In a stirred culture vessel, gas has to leave near the floor, under the impeller. Design the pipe that takes it there from the lid. Depths are from the lid's top face, distances from the axis of the upper socket.

- Upper end: a socket of 8.1 mm bore, mouth 24 mm deep, floor 19 mm deep, pointing straight down.
- Lower end: a porous gas tip, 11 mm across, lying level at 462 mm. Its socket is 8.1 mm in bore and 4 mm long, with its floor 52 mm out.
- Both joints are permanent.
- The stirrer's axis stands 54 mm out and 38 mm aside; its blades sweep a radius of 48 mm.
- The glass floor begins at about 473 mm.
- 1.5 L/min of gas; moving culture at up to 800 rpm of the stirrer; steam at 121 °C; washed between runs.
- Quantity: 300 a year.

One bend is enough: straight down beside the stirrer, then level under it. A single length of 316 tube, 8 x 1 mm, does this without a joint at the corner. It is welded at both ends, then polished with the gas tip covered, as polish would clog its pores.

The bend's radius is 16 mm, two diameters, which tube of this wall takes on a bender. After the bend 36 mm stay straight. The tip covers 4 mm of that, and the rest gives the bender something to hold and the torch some room.

The pipe hangs free over 438 mm, so stiffness matters more than strength. A sideways newton at the bottom moves it by 438³ / (3 x 193,000 x 137) = 1.1 mm. The blades pass 14 mm away (66 - 48 - 4), so the moving culture has room to push it.

The 6 mm bore carries 1.5 L/min at 0.9 m/s. The lower leg's underside is at 466 mm, 7 mm or more above the glass.

The model, in build123d:

```python
"""Sparger pipe."""

from build123d import *

LID_TOP = 528
SPARGER_D = 8
SPARGER_WALL = 1
SPARGER_Z = 66
SPARGER_BEND = 16
SPARGER_REACH = 52
SPARGER_SOCKET = -19
CUT = Mode.SUBTRACT
SPARGER_PATH = [(0, SPARGER_SOCKET), (0, SPARGER_Z - LID_TOP), (SPARGER_REACH, SPARGER_Z - LID_TOP)]
d = SPARGER_D
wall = SPARGER_WALL
radius = SPARGER_BEND
corners = SPARGER_PATH

with BuildPart() as body:
    with BuildLine(Plane.XZ):
        FilletPolyline(*corners, radius=radius)
    with BuildSketch(Plane.XY.offset(corners[0][1])):
        with Locations((corners[0][0], 0)):
            Circle(d / 2)
            if wall:
                Circle(d / 2 - wall, mode=CUT)
    sweep()

result = body.part
```
